In a processor's water block, coolant must enter a field of fins as an even sheet across the middle. This part shapes that sheet.

1. It rests on the tips of fins 0.35 mm thick at 0.75 mm pitch. They run along y and fill x = ±20.4 mm from the part's centre.
2. It lies in a housing recess of 47.3 x 15.3 mm with R5.15 corners.
3. A rubber seal presses on its rim from above at about 0.6 MPa. The seal's window is 40 x 8.2 mm, long side along x.
4. Part and squeezed seal share 2.0 mm of height; the seal needs at least 1.1 mm of it.
5. Flow: 1.5 l/min of water with glycol. Copper, nickel, stainless steel and acetal are allowed.
6. Quantity: 1,000 a year.

The plate must stay flat where it overhangs the fins, and leave height for the seal. I use 0.8 mm 304 stainless sheet, which leaves 1.2 mm.

The outline is 47 x 15 mm with R5 corners, so it drops into the recess with 0.15 mm of play all round. Its ends reach 3.1 mm past the outermost fins. There the seal's 0.6 MPa gives 0.6 × 3.1² / 2 = 2.9 N·mm per mm of width, or 27 MPa, far below yield.

The slot is 40 mm long, to reach the channels across the field, and 1.5 mm wide. At 25 cm³/s through 59.5 mm² the water enters at 0.42 m/s. The slot is also wider than the sheet is thick, which suits laser cutting. Tumbling takes off the burrs, which would otherwise hold the plate off the fins.

CAD program (CadQuery, mm):

```python
"""Jet plate."""

import cadquery as cq

JET_L = 47
JET_W = 15
JET_T = 0.8
JET_R = 5
SLOT_L, SLOT_W = 40, 1.5


result = (
    cq.Workplane("XY")
    .rect(JET_L, JET_W)
    .extrude(JET_T)
    .edges("|Z")
    .fillet(JET_R)
    .faces(">Z")
    .workplane(origin=(0, 0, JET_T))
    .slot2D(SLOT_L, SLOT_W)
    .cutThruAll()
)
```
